A robot arm is held on steel surfaces by four switchable magnets. This part joins the arm's foot to them, and two people lift it together with the arm.

From the foot's centre:
- Foot: 149 mm across, 12 mm thick at its four M8 screws, which lie on a 132 mm circle at 45°, 135° and so on.
- Magnets: centred at x and y = ±114 mm, below. Each is 42 x 62 mm, long side along y, with two M5 threads 48 mm apart along y. A 12 mm stem in its middle turns with a knob above.
- The underside must stay flat: nothing may stand out between the magnets.
- Loads: 160 N m tilting in any direction, 70 N m twist.
- Room: 360 mm square. Dust, splashes and frequent handling.
- 200 a year.

The magnets' outer edges reach 145 mm from the centre, so a 300 mm square covers them with 5 mm to spare. Its corners have a 20 mm radius, as people carry it. The upper and lower edges of the outline have a 1 mm chamfer all round, cut before the plate is coated: left sharp, they can cut hands that lift the arm by them. The flat underside still reaches 4 mm past the magnets.

Tilting toward a corner is worst. One magnet then pulls 160 / 0.322 = 497 N, 87 mm outside the foot. On the 275 mm wide section there, 10 mm of steel sees about 10 MPa.

The M8 threads set the thickness: 10 mm is 1.25 diameters, and a 22 mm screw through the foot ends flush below. S235 takes these threads without inserts. The plate weighs 7 kg, which is the price.

The stems get 14 mm holes, 1 mm clear all round, and the magnet screws 5.5 mm ones. All are laser cut or drilled from one flat plate. A 12 µm nickel coat stops rust and keeps the foot's seat flat.

The model, in CadQuery:

```python
"""Arm plate."""

import cadquery as cq

CLEAR = {2: 2.4, 2.5: 2.9, 3: 3.4, 4: 4.5, 5: 5.5, 6: 6.6, 8: 9}
PLATE, PLATE_T, PLATE_R = 300, 10, 20
PLATE_BEVEL = 1  # hands lift the arm by these edges
MAGNET_PITCH = 228
MAGNET_SCREWS = 48
MAGNET_STEM_HOLE = 14
FOOT_PCD = 132


def corners(length, width):
    return [(sx * length / 2, sy * width / 2) for sx, sy in ((-1, -1), (1, -1), (1, 1), (-1, 1))]


MAGNETS = corners(MAGNET_PITCH, MAGNET_PITCH)
MAGNET_HOLES = [(x, y + side * MAGNET_SCREWS / 2) for x, y in MAGNETS for side in (1, -1)]

plate = (
    cq.Workplane("XY")
    .box(PLATE, PLATE, PLATE_T, centered=(True, True, False))
    .edges("|Z")
    .fillet(PLATE_R)
    .faces("|Z")
    .edges()
    .chamfer(PLATE_BEVEL)
    .faces(">Z")
    .workplane(origin=(0, 0, PLATE_T))
    .pushPoints(MAGNETS)
    .hole(MAGNET_STEM_HOLE)
    .faces(">Z")
    .workplane(origin=(0, 0, PLATE_T))
    .pushPoints(MAGNET_HOLES)
    .hole(CLEAR[5])
    .faces(">Z")
    .workplane(origin=(0, 0, PLATE_T))
    .polarArray(FOOT_PCD / 2, 45, 360, 4)
    .hole(8)
)

result = plate
```
